We need a stand for the laser scanner on a robot's deck. Heights are from the deck's surface, and everything shares one upright axis.

The scanner comes on a round metal seat, 113.4 mm across, whose underside must rest at 44 mm. The seat has two M4 threads in its side, left and right, at 55 mm. The scanner's own body starts at 120 mm, and nothing may rise past 118.

The deck is a 3 mm lid with three 4 mm holes on a 96 mm circle: left, right and rear. Screws come up from below. The lid ends 37 mm ahead of the axis; beyond a 0.8 mm gap the base's plastic cover carries on at the same height, and takes no screws. The scanner's cable passes a 22 mm hole that lies 10 mm behind the axis.

A column stands close behind, so stay within 75 mm of the axis. Scanner and seat weigh about 1.4 kg; someone may push the top, at 224 mm, with 50 N. Painted to match the deck, 50 a year.

The scanner's weight is small, so shape decides: a tube with an inner ledge, a thick foot and two side bosses. Printed in PA12 powder that is one piece without tooling.

The tube is 120 mm across with a 3 mm wall, so the seat drops into a 114 mm bore with 0.3 mm all round. It lands on a ledge 4 mm wide at 44 mm, which tapers into the wall below. The tube ends at 107 mm.

At 55 mm two round bosses give the M4 screws' heads a flat face on the curved wall. They reach 65 mm from the axis.

The foot is 10 mm thick, for tapping screws from below, and open 80 mm in the middle for the cable. A push of 50 N at 224 mm makes 11 N m. Pushed to the rear, the foot tilts about its rear rim and pulls each side screw with about 92 N.

CAD program (CadQuery, mm):

```python
"""Pedestal."""

import cadquery as cq

CLEAR = {2: 2.4, 2.5: 2.9, 3: 3.4, 4: 4.5, 5: 5.5, 6: 6.6, 8: 9}
SIDES = (-1, 1)

PILOT = {2.2: 1.75, 2.9: 2.3, 3.5: 2.8}
COVER_TOP = 428
PEDESTAL_R = 60
PEDESTAL_TOP = 535
SEAT_Z = 472
SIDE_SCREW_Z = 483
PEDESTAL_SCREWS = [(48, 0), (0, 48), (-48, 0)]

height, seat, inner = PEDESTAL_TOP - COVER_TOP, SEAT_Z - COVER_TOP, PEDESTAL_R - 3
side_screw = SIDE_SCREW_Z - COVER_TOP

pedestal = (
    cq.Workplane("XZ")
    .moveTo(40, 0)
    .lineTo(PEDESTAL_R, 0)
    .lineTo(PEDESTAL_R, height - 2)
    .tangentArcPoint((PEDESTAL_R - 2, height), relative=False)
    .lineTo(inner, height)
    .lineTo(inner, seat)
    .lineTo(inner - 4, seat)
    .lineTo(inner - 4, seat - 2)
    .lineTo(inner, seat - 6)
    .lineTo(inner, 10)
    .lineTo(40, 10)
    .close()
    .revolve(360, (0, 0), (0, 1))
)

for side in SIDES:
    boss = cq.Workplane("YZ", origin=(side * (inner + 1), 0, side_screw)).circle(13 / 2).extrude(side * 7)
    pedestal = pedestal.union(boss)

side_holes = cq.Workplane("YZ", origin=(0, 0, side_screw)).circle(CLEAR[4] / 2).extrude(inner + 9, both=True)
screw_holes = cq.Workplane("XY").pushPoints(PEDESTAL_SCREWS).circle(PILOT[3.5] / 2).extrude(11)

result = pedestal.cut(side_holes).cut(screw_holes)
```
